A laser scanner hangs at the nose of a field robot, and stems or leaning stakes must not strike its body. Design a guard round its front and sides.

The scanner is 102 mm square in plan, with its two front corners rounded to 42 mm. Its vertical axis is the datum. It looks out through its lower end, up to 116 mm above the soil, and nothing may enter that view. Above that its body goes on up to 212 mm. Behind the axis a bracket offers two upright side faces, 114 mm apart. Each has two M3 threads, 19 and 35 mm behind the axis and 176 mm above the soil.

A bumper reaches 86 mm ahead of the axis and takes the rated 150 N knock. The guard must stay behind that line, and meets only what leans over the bumper. Two are needed a year. Hands will touch it whenever the robot is lifted.

A strip rolled to a half hoop follows the scanner closely and needs no joints. I cut it from 2 mm aluminium 5052 by laser, 93 mm wide, and roll it to an inside radius of 57 mm, half the distance between the bracket's faces. Its straight legs then lie flat on those faces without a further bend.

That radius leaves 6 mm in front of the scanner and at its sides, and 2.3 mm at the rounded corners, the tightest place. The hoop ends 59 mm ahead of the axis, so an upright post meets the bumper 27 mm earlier.

The strip reaches from 120 to 213 mm above the soil, so its lower edge is 4 mm clear of the window and its top edge 1 mm above the scanner. Each leg runs 42 mm behind the axis and has two 3.4 mm holes, 176 mm above the soil; two screws a side stop the hoop from tipping up or down. Their play of 0.4 mm, over the 16 mm between them, can lower the hoop's front by 2.2 mm at most, which keeps it out of the view. The strip also covers a 5.5 mm hole in each of the bracket's faces, 19 mm behind the axis and 196 mm above the soil, so each leg has a hole of that size there to keep it open. Tumbling takes the sharp edges off for the hands.

Leaning stakes set that width. A strip of 14 mm, centred on the screws, would hold the hoop as well, but its top edge would be 183 mm up, 29 mm below the scanner's top and only 8 mm ahead of its front. A stake that leans toward the robot by more than about 15 degrees would strike the scanner first, and a short stem could pass under the strip. With its top edge above the scanner's, the wide strip meets a leaning stake first, however far it leans. If the hoop's front sinks by all its play, that edge is 1.2 mm below the scanner's top, and only a stake that leans by more than about 80 degrees could strike the scanner first. A stem that ends less than 120 mm up can still lean in under the strip, and touch the window or the lowest 4 mm of the body. Nothing may cover the window, and the strip needs the 4 mm for its play.

CAD program (CadQuery, mm):

```python
"""Scanner guard. The origin is on the scanner's axis, 176 mm above the soil, and x points aft.
BRACKET_X, SCANNER_X and GUARD_SCREWS are counted from the robot's middle."""

import cadquery as cq

CLEAR = {2: 2.4, 3: 3.4, 4: 4.5, 5: 5.5, 6: 6.6}  # ISO 273 medium
THIN = 2
BRACKET_X = -261
BRACKET_HALF = 57
BRACKET_T = 5
SCANNER_R = 51
GUARD_Z = 176
GUARD_SPAN = (120, 213)  # above the soil: from just over the scanner's window to just over its top
WING_HOLE = (-298, 196)  # in the bracket's faces: from the robot's middle, and above the soil
GUARD_SCREWS = (-282, -298)
SCANNER_X = BRACKET_X - BRACKET_T - SCANNER_R
GUARD_LEG = GUARD_SCREWS[0] - SCANNER_X + 7


def holes(points, d):
    """Holes across both legs, from (x, z) points."""
    return cq.Workplane("XZ").pushPoints(points).circle(d / 2).extrude(100, both=True)


outer = BRACKET_HALF + THIN
guard = (
    cq.Workplane("XY")
    .workplane(offset=GUARD_SPAN[0] - GUARD_Z)
    .moveTo(GUARD_LEG, -outer)
    .lineTo(0, -outer)
    .threePointArc((-outer, 0), (0, outer))
    .lineTo(GUARD_LEG, outer)
    .lineTo(GUARD_LEG, BRACKET_HALF)
    .lineTo(0, BRACKET_HALF)
    .threePointArc((-BRACKET_HALF, 0), (0, -BRACKET_HALF))
    .lineTo(GUARD_LEG, -BRACKET_HALF)
    .close()
    .extrude(GUARD_SPAN[1] - GUARD_SPAN[0])
    .cut(holes([(x - SCANNER_X, 0) for x in GUARD_SCREWS], CLEAR[3]))
    .cut(holes([(WING_HOLE[0] - SCANNER_X, WING_HOLE[1] - GUARD_Z)], CLEAR[5]))  # keeps the bracket's holes open
)

result = guard
```
